We need a spacer block that carries a sealant valve in front of a moving plate. Origin: the valve's axis and the underside of its body.

The valve's flat back is 22 mm behind the axis and 44 wide. Two M5 screws come through the valve 14 mm left and right, 12 mm up. The moving plate's face is 80 mm behind the axis; two M6 screws come through it at ±12 mm, also 12 mm up. A 4 mm fork lies on top of the block, held by two M4 screws on the centre line, 54 and 70 mm behind the axis.

The valve's outlet elbow juts backward from 32 mm up. Its air fittings jut backward up to 7 mm below the origin. Valve and hose fitting weigh 2.3 kg, and the hose pulls with 30 N more. Sixty a year, indoors, wiped with solvent.

The gap from valve to plate is fixed at 58 mm, and height is the free choice. The elbow starts at 32 mm and the fork needs 4, so the top may reach 28. A block 24 high leaves 4 mm and puts both screw rows at mid-height.

It is milled from 6061, 44 x 58 x 24, as wide as the valve's back. About 53 N at 80 mm makes 4.2 N m. Prying over the lower edge, 12 mm below the M6 screws, this pulls each with some 180 N, which is little for M6.

All screws end in blind threads in the block, so there are no nuts to hold. M5 goes 13 mm deep from the front, M6 17 mm from the back and M4 10 mm from the top. The rear M4 hole runs between the two M6 holes with 7 mm of metal on each side. Anodising stands the wiping.

CAD program (OpenSCAD, mm):

```openscad
// Valve mount.

$fn = 96;
eps = 0.01;

// [thread, pitch]
PITCH = [[3, 0.5], [4, 0.7], [5, 0.8], [6, 1], [8, 1.25], [10, 1.5], [12, 1.75], [16, 2]];

// Rotations that turn +z to each way
BACK = [-90, 0, 0];
FRONT = [90, 0, 0];
DOWN = [180, 0, 0];

NOZZLE_OFF = 80;
GUN_W = 44;
MOUNT_H = 24;
FORK_HOLES = [for (y = [54, 70]) [0, y]];
GUN_SCREWS = [for (x = [-12, 12]) [x, MOUNT_H / 2]];
VALVE_SCREWS = [for (x = [-14, 14]) [x, MOUNT_H / 2]];

module holes(d, mouths, depth, way = DOWN) {
    for (p = mouths)
        translate(p)
            rotate(way)
                translate([0, 0, -eps])
                    cylinder(d = d, h = depth + eps);
}

// Blind threads, drilled so many spare pitches deeper.
module tapped(m, mouths, depth, way = DOWN, spare = 3) {
    pitch = lookup(m, PITCH);
    holes(m, mouths, depth, way);
    holes(round((m - pitch) * 10) / 10, mouths, depth + spare * pitch, way);
}

module plate(size, t, radius) {
    linear_extrude(t)
        offset(r = radius)
            offset(delta = -radius)
                square(size);
}

difference() {
    translate([-GUN_W / 2, GUN_W / 2, 0])
        plate([GUN_W, NOZZLE_OFF - GUN_W / 2], MOUNT_H, 2);
    tapped(4, [for (p = FORK_HOLES) [p.x, p.y, MOUNT_H]], 10);
    tapped(5, [for (p = VALVE_SCREWS) [p.x, GUN_W / 2, p.y]], 13, BACK);
    tapped(6, [for (p = GUN_SCREWS) [p.x, NOZZLE_OFF, p.y]], 17, FRONT);
}
```
